- Lifts one corner of a small indoor quadcopter; turns anticlockwise seen from above.
- Datum: the motor's top face, on its axis.
- Shaft: steel, 0.8 mm, plain, standing 3.7 mm above that face. Round it the motor's bearing tube, 1.9 mm across, stands 0.6 mm above the face and does not turn. The propeller must come off and go on by hand, with no loose parts.
- Thrust wanted: about 9.5 g at 20,000 rpm and 15 g at 25,000 rpm.
- Motor torque: 0.68 mN·m rated, 0.9 mN·m peak.
- Room: above the datum, the nearest part of the aircraft stands 26.7 mm from the axis. Nothing may rise more than 9.5 mm above the datum.
- Beginners fly it into walls.
- 6,000 a year.

Wall strikes call for a tough plastic, so it is nylon, moulded in a two-plate tool that opens along the axis.

At 45 mm diameter it clears the nearest part above the datum by 4.2 mm. The blade angle falls from 32° at the hub to 12° at the tip, which keeps the pitch between 25 and 30 mm from 9.5 mm radius outward. The chord is widest, 8.7 mm, at 15.5 mm radius. Edges are 0.35 mm thick so that the nylon fills them. I estimate 0.73 mN·m at 15 g of thrust, under the motor's peak; a thrust stand has to confirm it.

The 3.8 mm hub has a plain blind bore, 0.75 ± 0.03 mm and 2.8 mm deep, so even the widest grips the shaft by 0.02 mm. At the motor's peak torque, friction must carry 0.9 / 0.4 = 2.25 N at the shaft's surface. A 0.3 mm lead-in starts the shaft. With the shaft home in the bore, the hub's foot stands 0.9 mm above the datum, 0.3 mm clear of the bearing tube. The sprue enters on top of the hub and leaves a 1.4 mm pip.

The model, in FreeCAD:

```python
"""Propeller CCW. The origin is on the axis at the hub's foot, 0.9 mm above the motor's top face; +z is up."""

import math

import FreeCAD as App
import Part
from FreeCAD import Vector

SHAFT_D = 0.8
DRAFT = 0.7
LEAD_IN = 0.3
HUB_D, HUB_HEIGHT, HUB_EDGE = 3.8, 3.3, 0.5
PIP_D, PIP_HEIGHT, SPRUE_DRAFT = 1.4, 0.3, 2  # the pip is the stub of the sprue
HUB_GRIP, HUB_DEPTH = 0.05, 2.8  # a plain bore that grips the shaft all round
BLADE_LAND, BLADE_CAMBER = 0.35, 0.04
BLADE = (
    (1, 2.6, 32, 1.6, 1.1), (3.5, 3.8, 32, 1.6, 1), (6.5, 5.6, 28, 1.6, 0.9), (9.5, 7.2, 23, 1.7, 0.85),
    (12.5, 8.3, 19, 1.8, 0.8), (15.5, 8.7, 16, 1.9, 0.75), (18, 8.3, 14, 2, 0.7), (20, 7.1, 13, 2.1, 0.7),
    (21.5, 5.1, 12, 2.2, 0.65), (22.5, 2.2, 12, 2.2, 0.6),
)


def slope(height, degrees=DRAFT):
    return abs(height) * math.tan(math.radians(degrees))


def polar(radius, degrees):
    return radius * math.cos(math.radians(degrees)), radius * math.sin(math.radians(degrees))


def blade_point(station, along, hand, rise=0):
    """A point of a blade's section: along runs from -1 at the trailing to 1 at the leading edge, rise is above the camber line."""
    radius, chord, angle, height, _ = station
    y, z = polar(along * chord / 2, angle)
    return Vector(radius, hand * y, height + z + BLADE_CAMBER * chord * (1 - along**2) + rise)


def spline(points):
    curve = Part.BSplineCurve()
    curve.interpolate(points)
    return curve.toShape()


def blade_section(station, hand):
    def skin(side):
        swell = (station[4] - BLADE_LAND) / 2
        return [blade_point(station, u, hand, side * (BLADE_LAND / 2 + swell * (1 - u**4) * (1 + u / 5))) for u in (-1, -0.7, -0.25, 0.25, 0.7, 1)]

    upper, lower = skin(1), skin(-1)
    return Part.Wire([
        spline(upper),
        Part.makeLine(upper[-1], lower[-1]),
        spline(lower[::-1]),
        Part.makeLine(lower[0], upper[0]),
    ])


hand = 1

sections = [blade_section(station, hand) for station in BLADE]
blade = Part.makeLoft(sections, True, False, False, 8)
bore = (SHAFT_D - HUB_GRIP) / 2

hub = Part.makeCylinder(HUB_D / 2, HUB_HEIGHT)
hub = hub.makeFillet(HUB_EDGE, [e for e in hub.Edges if e.CenterOfMass.z > HUB_HEIGHT - 0.01])
pip = Part.makeCone(PIP_D / 2, PIP_D / 2 - slope(PIP_HEIGHT, SPRUE_DRAFT), PIP_HEIGHT, Vector(0, 0, HUB_HEIGHT))
prop = hub.fuse([pip, blade, blade.rotated(Vector(0, 0, 0), Vector(0, 0, 1), 180)]).removeSplitter()

# Seat for the 0.8 mm shaft
prop = prop.cut(Part.makeCylinder(bore, HUB_DEPTH))
prop = prop.cut(Part.makeCone(bore + LEAD_IN, bore, LEAD_IN))

result = prop.removeSplitter()
Part.show(result)
```
